Wanted: the closure for the output end of a hollow strain-wave actuator. It keeps the gear's grease in and holds the tube through which the cables run.

All heights are from the output face, outward positive.
- Output ring, steel: recess Ø152, 8 mm deep. The next link bolts flat onto the ring, so nothing may stand proud of the face outside Ø94. Inside Ø94 there is room up to +12 mm.
- Gear's input hub: Ø75, ground, ends at −2 mm and turns at up to 2,620 rpm. Six screw heads on its end reach +1 mm, within Ø69. The wave generator, which carries the hub, has its face at −10 mm, out to Ø143. A shaft seal 75 x 85 x 5 runs on the hub.
- Cable tube: Ø52 outside, Ø48 inside, upper end at +7 mm. It turns with the output.
- Grease must go in and out with the link in place, through two 10 mm holes in it at a radius of 61 mm, 60° apart and each 45° from one of the ring's two pin holes.
- The piece must come out again for service.
- 5 to 45 °C in the hall. Two per robot, 300 a year.

Nothing here carries much load; the job is to seal and centre. A turned cap in 6061-T6 does it, with every fit cut on one axis.

It is pressed into the recess with 0.09 mm of interference, so it needs no screws. Aluminium shrinks more than the steel ring. At 5 °C that takes 152 × 12e-6 × 15 = 0.03 mm, and 0.06 mm remains. When warm the fit tightens.

The disc is 7.7 mm thick and ends 0.3 mm below the output face, so the link bears on the ring and never on the cap. The seal's seat, Ø85 and 5 mm deep, opens toward the gear.

A Ø92 hub rises 9 mm. In it the tube has a seat of Ø52.08, 5 mm long, whose 0.04 mm gap suits retaining compound, and a 2 mm lip that stops its end.

Two M6 threads at 61 mm take the grease plugs. They can't jack the cap free: both lie on one side, 53 mm off the axis, and screws in them would push on the wave generator and its ball bearings. So the cap has two more M6 threads at 61 mm, opposite these, with plugs of their own. With the link off, four screws then draw it out through a bridge that stands on the output ring, against a grip of about 6.5 kN at a friction of 0.15.

The model, in FreeCAD:

```python
"""Large output cap. The output face is at z = 64, and outward is +z."""

import math
import FreeCAD as App
import Part
from FreeCAD import Vector

LEAD_IN = 0.5


def polar(r, angles):
    return [(r * math.cos(math.radians(a)), r * math.sin(math.radians(a))) for a in angles]


# z runs toward the output, from the face that bears on the link.
flange_t = 14
ring_h = 40
cup_r = 73  # the flexspline
shaft_r = 35
tube_r = 26

ring_top = flange_t + ring_h
out = ring_top + 10
track_r = shaft_r + 2.5  # under both seals
seal_r = track_r + 5
tube_bore = tube_r - 2
cap_r = cup_r + 3
hub_r = seal_r + 3.5  # of the output cap
ports = polar((hub_r + cap_r) / 2, (150, 210))  # grease goes in by one and out by the other
pulls = [(-x, y) for x, y in ports]  # plugged too; with the link off, screws in all four draw the cap out through a bridge

CAP_T = 8
CAP_HUB = 9
CAP_SUNK = 0.3
TUBE_STOP = 2
TUBE_SEAT = 5
SHAFT_SEAL_W = 5
PRESS, BOND = 0.045, 0.04  # on the radius: a pressed cap, and the gap of a seat that is bonded with retaining compound


def chamfered(points):
    """The (radius, z) corners of a turned shape. A third number chamfers that corner."""
    corners = []
    for before, (r, z, *edge), after in zip(points[-1:] + points, points, points[1:] + points[:1]):
        if edge:
            for p in (before, after):
                t = edge[0] / math.hypot(p[0] - r, p[1] - z)
                corners.append((r + (p[0] - r) * t, z + (p[1] - z) * t))
        else:
            corners.append((r, z))
    return corners


def turned(points):
    corners = [Vector(r, 0, z) for r, z in chamfered(points)]
    face = Part.Face(Part.makePolygon(corners + corners[:1]))
    return face.revolve(Vector(0, 0, 0), Vector(0, 0, 1), 360)


c, z0, z1, stop = LEAD_IN, out - CAP_T, out + CAP_HUB, out + CAP_HUB - TUBE_STOP
profile = [
    (seal_r, z0, c),
    (seal_r, z0 + SHAFT_SEAL_W),
    (track_r + 1.5, z0 + SHAFT_SEAL_W),
    (track_r + 1.5, stop - TUBE_SEAT),
    (tube_r + BOND, stop - TUBE_SEAT, c),
    (tube_r + BOND, stop),
    (tube_bore, stop),
    (tube_bore, z1, 1),
    (hub_r, z1, c),
    (hub_r, out - CAP_SUNK),
    (cap_r + PRESS, out - CAP_SUNK, 0.3),
    (cap_r + PRESS, z0, c),
]

# A thread is drawn at its major diameter.
holes = [Part.makeCylinder(6 / 2, CAP_T + 2, Vector(x, y, z0 - 1)) for x, y in ports + pulls]

result = turned(profile).cut(holes)
Part.show(result)
```
